- One sheet of a servo motor's rotor core, which carries magnets on its rim and torque to the shaft.
- The core is 96 mm long, in four bonded packs of 24 mm. Each pack must be turned 3.75° from the next, to cancel cogging.
- Shaft: knurled seat, 30.1 mm across.
- Magnets: eight to a pack, glued on, 37° of arc each, inner radius 31 mm, 3 mm thick. Each must find its own place.
- The assembly press sets every pack on the same two 8 mm pins, opposite each other and 43 mm apart.
- Half a pole's flux, 0.79 mWb, passes round behind the magnets.
- Peak torque 35 Nm for the whole core.
- 3.84 million sheets a year.

One sheet has to serve all four packs, because four shapes would need four dies. It is stamped from 0.5 mm M400-50A that comes coated with bonding varnish, 48 sheets to a pack.

The trick is in the eight 8 mm holes on a 21.5 mm radius. They form four opposite pairs, each shifted 3.75° further against the magnet pattern than the last. Each pack goes onto the press pins by another pair, and that sets its offset. The holes also take out mass.

Outside the holes 5.5 mm of steel remains. Half a pole's flux through 5.5 × 96 mm gives 1.5 T, below saturation.

Eight nibs, 4.2 mm wide and 0.8 mm high, stand on the 62 mm rim. The 8° gap between magnets is 4.3 mm there, so each magnet drops between two nibs with little play. The 30 mm bore presses onto the knurl by 0.1 mm.

CAD program (build123d, mm):

```python
"""Rotor lamination."""

from math import cos, radians, sin
from build123d import *

EDGE = 0.3
SHEET = 0.5
CORE_SEAT_D = 30
POLES = 8
ROWS = 4
ROW_SKEW = 3.75
ROTOR_D = 62
ROTOR_HOLE_R, ROTOR_HOLE, NIB_W, NIB_H = 21.5, 8, 4.2, 0.8


def polar(r, angle):
    return r * cos(radians(angle)), r * sin(radians(angle))


POLE_PITCH = 360 / POLES
SKEWS = [(row - (ROWS - 1) / 2) * ROW_SKEW for row in range(ROWS)]
ROTOR_HOLES = [polar(ROTOR_HOLE_R, POLE_PITCH * k - SKEWS[k % ROWS]) for k in range(POLES)]

with BuildPart() as sheet:
    with BuildSketch():
        Circle(ROTOR_D / 2)
        # Each magnet lies between two nibs
        with PolarLocations(ROTOR_D / 2, POLES, POLE_PITCH / 2):
            RectangleRounded(2 * NIB_H, NIB_W, EDGE)
        Circle(CORE_SEAT_D / 2, mode=Mode.SUBTRACT)
        with Locations(ROTOR_HOLES):
            Circle(ROTOR_HOLE / 2, mode=Mode.SUBTRACT)
    extrude(amount=SHEET)

result = sheet.part
```
